- Holds the drive that lifts a calibration ring in a microbalance: a motor with a cam, and a hinged fork that rides on it.
- Datum: x = 0 through the balance's stem, y rearward, z above the bench.
- Two posts with M3 threads, tops at z = 34.5, at (-6.5, -36.5) and (0, -71).
- Fork: ears 29 mm apart over their outsides, on a 3 mm pin along x at y = -72, z = 58. It reaches to y = -4, where it has 1.5 mm of room on each side.
- Gear motor on the right: shaft along x at y = -44, z = 55.5; 4 mm boss, two M1.6 threads 9 mm apart in y. The cam goes on the shaft from the left.
- Light barrier: M3 screw at (-4.75, -44), its foot between z = 36 and 37.
- The cam is pressed down with 3.3 N, the pin pulled up with 1.7 N.
- The weighing cell begins at y = -22 and must not be touched.
- 3,000 a year.

Pin, motor and light barrier must keep their places to each other, so one bent sheet carries all three. The forces are a few newtons; 2 mm of 5052-H32 is ample, and it bends without cracking. On the posts it puts the light barrier's foot at z = 36.5.

It is a U with 30 mm between the cheeks, which leaves the fork's ears 0.5 mm each side. The cheeks rise to z = 63 and hold the pin in 3.2 mm holes.

The right cheek runs the full 46 mm and carries the motor: one hole of 4.2 mm for its boss, two of 1.8 mm for its screws. The left cheek is only 16 mm long, enough for the pin. Beyond it the side is open, so the cam can be pressed straight onto the shaft.

The two fixing holes lie 35 mm apart, near the ends. The farther apart they are, the less their play can swing the fork's tip.

The blank is laser cut and both cheeks are bent up. The small holes are drilled in a jig afterwards, so the bends don't shift them.

The model, in CadQuery:

```python
"""Motor bracket."""

import cadquery as cq

SEAT_Z = 62.5
WEIGHT_LIFT = 2
FORK_Z = SEAT_Z + WEIGHT_LIFT
FORK_T = 1
PIVOT_Y = -72
PIVOT_Z = 58
PIVOT_HOLE = 3.2
CAM_Y = -44
CAM_D = 14
CAM_THROW = 1
CAM_X = 3.5
SHUTTER_T = 1.5
BARRIER_TAB = 9
CAM_Z, SHUTTER_X = FORK_Z - FORK_T - CAM_D / 2 - CAM_THROW, CAM_X + SHUTTER_T / 2
BRACKET_Z, BRACKET_T, CHEEK_X, CHEEK_Z, BRACKET_YS, SHORT_CHEEK = 34.5, 2, 15, 63, (-78, -32), 16
BRACKET_SCREWS = [(-6.5, -36.5), (0, -71)]  # one at each end, so that the fork points at the stem
MOTOR_SCREW_PITCH = 9


def slab(x0, x1, y0, y1, z0, z1):
    return cq.Workplane(origin=(x0, y0, z0)).box(x1 - x0, y1 - y0, z1 - z0, centered=False)


x, (y0, y1) = CHEEK_X + BRACKET_T, BRACKET_YS

# Sheet bent at an inside radius of one thickness
inside = (
    slab(-CHEEK_X, CHEEK_X, y0, y1, BRACKET_Z + BRACKET_T, CHEEK_Z)
    .edges("|Y and <Z")
    .fillet(BRACKET_T)
)
bracket = (
    slab(-x, x, y0, y1, BRACKET_Z, CHEEK_Z)
    .edges("|Y and <Z")
    .fillet(2 * BRACKET_T)
    .cut(inside)
    .cut(slab(-2 * CHEEK_X, -CHEEK_X + 2 * BRACKET_T, y0 + SHORT_CHEEK, y1, 0, CHEEK_Z))
)

cheek = cq.Workplane("YZ", origin=(x, 0, 0))
floor = cq.Workplane("XY", origin=(0, 0, BRACKET_Z + BRACKET_T))

result = (
    bracket
    .copyWorkplane(cheek)
    .pushPoints([(PIVOT_Y, PIVOT_Z)])
    .hole(PIVOT_HOLE)
    .copyWorkplane(cheek)
    .pushPoints([(CAM_Y, CAM_Z)])
    .hole(4.2)
    .copyWorkplane(cheek)
    .pushPoints([(CAM_Y + k * MOTOR_SCREW_PITCH / 2, CAM_Z) for k in (-1, 1)])
    .hole(1.8)
    .copyWorkplane(floor)
    .pushPoints([(SHUTTER_X - BARRIER_TAB, CAM_Y), *BRACKET_SCREWS])
    .hole(3.4)
)
```
